The lower of two cross members behind a chair's back pad is yours. It joins the two legs of a bent tube frame, whose inner faces are 475 mm apart, and is welded to both.

The pad is a 15 mm plywood board across the full width, with a 1 mm sheet on its rear. Two M8 button-head screws, 160 mm either side of the middle, hold it from behind. Between the sheet and the rear face of the frame there is 9 mm of depth, and the screw heads, 4.4 mm high, should not stand out noticeably.

In use a patient leans on the pad with 400 N. With the back folded flat, 1,180 N may come over this member, spread by the board. Quantity is 600 a year.

Depth decides the section. With 9 mm available and 4.4 mm taken by the screw heads, a 5 mm flat bar brings the heads to within half a millimetre of the frame's rear face. The bar is 40 mm wide, in S355, sawn square to 475 mm.

Leaning is easy: all 400 N spread along the bar gives 400 x 475 / 8 = 23.8 N m, about 143 MPa. The flat back is harder. If 1,180 N were spread evenly it would reach about 420 MPa, above yield. The bar therefore relies on the plywood, which spans the same width, to carry the bending and bring the load near the welded ends. That needs a load test.

Two 9 mm holes clear the M8 screws and leave a little room for the board's position.

The part in FreeCAD (millimetres):

```python
"""Lower bar."""

import FreeCAD as App
import Part
from FreeCAD import Vector

TUBE = 40
HOOP = 20
BAR_T = 5  # thickness of the bar
M8_CLEAR = 9
HOOP_X = 247.5
BACK_SCREWS_X = (-160, 160)
LOWER_X = HOOP_X - HOOP / 2

result = Part.makeBox(2 * LOWER_X, TUBE, BAR_T, Vector(-LOWER_X, -TUBE / 2, 0))
for x in BACK_SCREWS_X:
    hole = Part.makeCylinder(M8_CLEAR / 2, BAR_T + 2, Vector(x, 0, -1))
    result = result.cut(hole)

Part.show(result)
```
